The owner of a sprayer pump sets its speed by letting some oil pass round the motor. This part opens and shuts that passage. Datum: the passage's seat, x = 0, positive outwards.

- Seat: the edge of a 5 mm hole, with up to 152 bar behind it.
- From the seat outwards: an 8.5 mm bore, crossed by the return port from x = 3 to 24.
- Thread in the iron: 3/8-24, from x = 25 to the outer face at x = 42.
- Outside: a thread-seal washer, a flat washer and a lock nut, together 9 mm high.
- Four turns must open it fully.
- Set with a screwdriver and a spanner; spray and fertiliser outside.
- Yearly number: 4,000.

Fine adjustment calls for a gradual opening, so the tip is a 45° cone that closes on the edge of the 5 mm hole. At 152 bar the oil pushes on it with 15.2 × 19.6 = 300 N, little for a 3/8 in thread. Four turns draw it back 4.2 mm.

The shank is 7.5 mm across, so it passes the 8.5 mm bore and leaves room for oil in the return port. The thread starts 28 mm from the seat, beyond the port. It engages 14 mm when shut and still almost 10 mm after four turns.

The outer end reaches x = 60. That leaves 9 mm beyond the nut, where the screwdriver slot, 1.5 mm wide and 2.5 mm deep, stays in reach while the nut is tightened. It is turned from free-cutting steel and zinc plated for the end that stands outside.

The model, in OpenSCAD:

```openscad
// Bypass screw.

$fn = 96;

UNF_3_8 = [9.53, 1.058, 8.5];
BYPASS_D = 5;
BYPASS_L = 60;
STEM_D = 7.5;
STEM_L = 28;
SLOT_W = 1.5;
SLOT_T = 2.5;

// A round body from its half section in [radius, z], filled to the axis.
module solid(corners) {
    rotate_extrude()
        polygon(concat(
            [[0, corners[0][1]]],
            corners,
            [[0, corners[len(corners) - 1][1]]]
        ));
}

BYPASS_SCREW = [
    [BYPASS_D / 2 - 1.5, -1.5],
    [STEM_D / 2, (STEM_D - BYPASS_D) / 2],
    [STEM_D / 2, STEM_L - 1],
    [UNF_3_8[0] / 2, STEM_L],
    [UNF_3_8[0] / 2, BYPASS_L - 0.8],
    [UNF_3_8[0] / 2 - 0.8, BYPASS_L]
];

difference() {
    solid(BYPASS_SCREW);
    translate([0, 0, BYPASS_L])
        cube([12, SLOT_W, 2 * SLOT_T], center = true);
}
```
